Design the inner cover of an outdoor robot's hub motor. It turns with the wheel, carries one bearing and drives a brake disc. Datum: the shell's rim face; positive is outward.

- Shell: bore 116, rim 132 outside, six M4 threads on a 124 circle.
- Bearing 20 × 37 × 9, pressed in, at -9 to 0; up to 980 N radially.
- Lip seal, 30 outside and 7 wide, on a 19 mm fixed axle, at 10 to 17.
- Brake disc at 9 to 15: its hole is 40.2 round with two flats 36.1 apart. It must float endways and pass 8 N m.
- The brake's fixed can starts at 5, with a 41 mm hole 13.5 deep. A felt ring at 5 to 7.5 rubs on a 40 mm round.
- Motor parts end at -15.
- A tyre with a 128 mm bore is stretched over the cover, warm, and must not creep off. Its inner rib, of 117 mm bore, lies in a 121 mm well in the rim, at -66 to -16.
- It must come off again after sealing.
- 180 a year.

Bearing, seal and shell must share one axis, so the spigot, bearing seat and seal seat are turned in one chucking from 6061 aluminium. Bar stock suits 180 a year, and the aluminium keeps the wheel light.

A 2 mm deep spigot, 115.94 mm across, centres the cover in the shell. The flange is 4 mm thick and 134 mm across. It stands 1 mm proud of the rim all round, low enough for the warm tyre to pass, though the tyre's rib must stretch from 117 to 134 mm. The rib in its well keeps the tyre on; the flange only backs up the tyre's edge. Inside the spigot the disc is 6 mm thick, and a 46 mm boss surrounds the bearing.

Outside, a 40 mm boss holds the seal and drives the brake. Its two flats, 36 mm apart, start 8 mm from the rim face, so the felt ring still rubs on a full round. They run to the boss's end, which lets the disc float.

Six clearance holes take the screws. Two M4 threads between them take jacking screws, which push the sealed cover off.

The part in CadQuery (millimetres):

```python
"""Hub cover. z runs outward from the middle of the tyre; the shell's rim face, the brief's datum, is at z = 35."""

import cadquery as cq

SIDES = (-1, 1)
CLEAR = {3: 3.4, 4: 4.5, 5: 5.5, 6: 6.6, 8: 9}
LEAD_IN = 0.5
TYRE_W = 70
ROTOR_D = 116
HUB_PCD = 124
HUB_BEARING_W = (-37, 26)
HUB_COVER_D, HUB_COVER_FACE, HUB_FLATS, HUB_FLATS_W, HUB_BOSS_TOP = 134, 39, 36, 43, 52  # the tyre is pressed over the cover on a cone, warm
HUB_BOSS_D = 40


def shaft_step(d, z0, z1):
    """A round with a lead-in at each end."""
    return [(d / 2 - LEAD_IN, z0), (d / 2, z0 + LEAD_IN), (d / 2, z1 - LEAD_IN), (d / 2 - LEAD_IN, z1)]


INNER_W = HUB_BEARING_W[1]
RIM_END = TYRE_W / 2
HUB_COVER_OUT = [
    (22, INNER_W), (23, INNER_W + 1), (23, RIM_END - 2), (ROTOR_D / 2 - 0.53, RIM_END - 2), (ROTOR_D / 2 - 0.03, RIM_END - 1.5), (ROTOR_D / 2 - 0.03, RIM_END),
    *shaft_step(HUB_COVER_D, RIM_END, HUB_COVER_FACE), (HUB_BOSS_D / 2, HUB_COVER_FACE), *shaft_step(HUB_BOSS_D, HUB_COVER_FACE, HUB_BOSS_TOP)[2:]]
HUB_COVER_IN = [(19, INNER_W), (18.49, INNER_W + LEAD_IN), (18.49, INNER_W + 9), (15, INNER_W + 9), (15, HUB_BOSS_TOP)]  # 37 N7 for a 6904


def make_hub_cover():
    flats = (
        cq.Workplane("XY", origin=(0, 0, HUB_FLATS_W))
        .pushPoints([(0, s * (HUB_FLATS / 2 + 21) / 2) for s in SIDES])
        .rect(40, 21 - HUB_FLATS / 2)
        .extrude(HUB_BOSS_TOP - HUB_FLATS_W)
    )
    return (
        cq.Workplane("XZ")
        .polyline(HUB_COVER_OUT + HUB_COVER_IN[::-1])
        .close()
        .revolve(360, (0, 0, 0), (0, 1, 0))
        .cut(flats)
        .copyWorkplane(cq.Workplane("XY", origin=(0, 0, HUB_COVER_FACE)))
        .polarArray(HUB_PCD / 2, 0, 360, 6)
        .hole(CLEAR[4], HUB_COVER_FACE - RIM_END)
        .copyWorkplane(cq.Workplane("XY", origin=(0, 0, HUB_COVER_FACE)))
        .pushPoints([(0, s * HUB_PCD / 2) for s in SIDES])
        .hole(4, HUB_COVER_FACE - RIM_END)
    )


result = make_hub_cover()
```
